If the control fails, a tilting cooking drum must run into something solid. An arm on its shaft then strikes a post at either end of the travel. Design that post; 1,000 a year.

Datum: the face of the tower's 5 mm steel plate, on the post's own axis. The post stands square to it. The plate has a 9 mm hole there, and an M8 x 16 screw comes through from the far side.

The arm is 8 mm thick and passes 40 to 48 mm above the plate. It hits a rubber buffer sleeve, 19.5 mm bore, 28 mm outside and 24 mm long, which has to sit 32 to 56 mm above the plate. The drive can press with 140 N m at a lever of 84 mm, so allow 1,700 N sideways. The tower is damp and is opened only for service.

The sleeve's 19.5 mm bore sets the shank: 20 mm, so the rubber grips by its own stretch. A 1 mm chamfer leads it on, and the post ends at 58 mm, 2 mm beyond it.

The push acts 44 mm above the plate. The weakest section is the shank just above the foot, at 10 mm, where the thread also runs. There the moment is 1,700 x 34 = 58 N m. The section modulus round the 8 mm thread is 765 mm³, so the stress is 76 MPa, well below the yield of 303 stainless.

The foot is wider, 28 mm across and 8 mm high. Tipping about its chamfered edge pulls the screw with 1,700 x 44 / 13.5 = 5.5 kN, where a 20 mm foot with the same chamfer would make it 7.9 kN. A 2 mm cone eases the step to the shank.

The M8 thread is 14 mm deep, and the screw reaches 11 mm into it. The post is turned from bar in 303, which machines freely and needs no coating in the damp.

The model, in FreeCAD:

```python
"""Stop post."""

import FreeCAD as App
import Part
from FreeCAD import Vector

STOP_D, STOP_L, STOP_FOOT, STOP_TAP = 20, 58, (28, 8), 14


def turn(profile):
    """Feature: a profile of (radius, z) revolved about z."""
    points = [Vector(r, 0, z) for r, z in profile]
    face = Part.Face(Part.makePolygon(points + [points[0]]))
    return face.revolve(Vector(0, 0, 0), Vector(0, 0, 1), 360)


STOP_POST = [(0, 0), (STOP_FOOT[0] / 2 - 0.5, 0), (STOP_FOOT[0] / 2, 0.5), (STOP_FOOT[0] / 2, STOP_FOOT[1]), (STOP_D / 2 + 2, STOP_FOOT[1]),
             (STOP_D / 2, STOP_FOOT[1] + 2), (STOP_D / 2, STOP_L - 1), (STOP_D / 2 - 1, STOP_L), (0, STOP_L)]


def make_stop_post():
    post = turn(STOP_POST)
    post = post.cut(Part.makeCylinder(8 / 2, STOP_TAP))
    post = post.cut(Part.makeCylinder(6.8 / 2, STOP_TAP + 4))
    return post


result = make_stop_post()
Part.show(result)
```
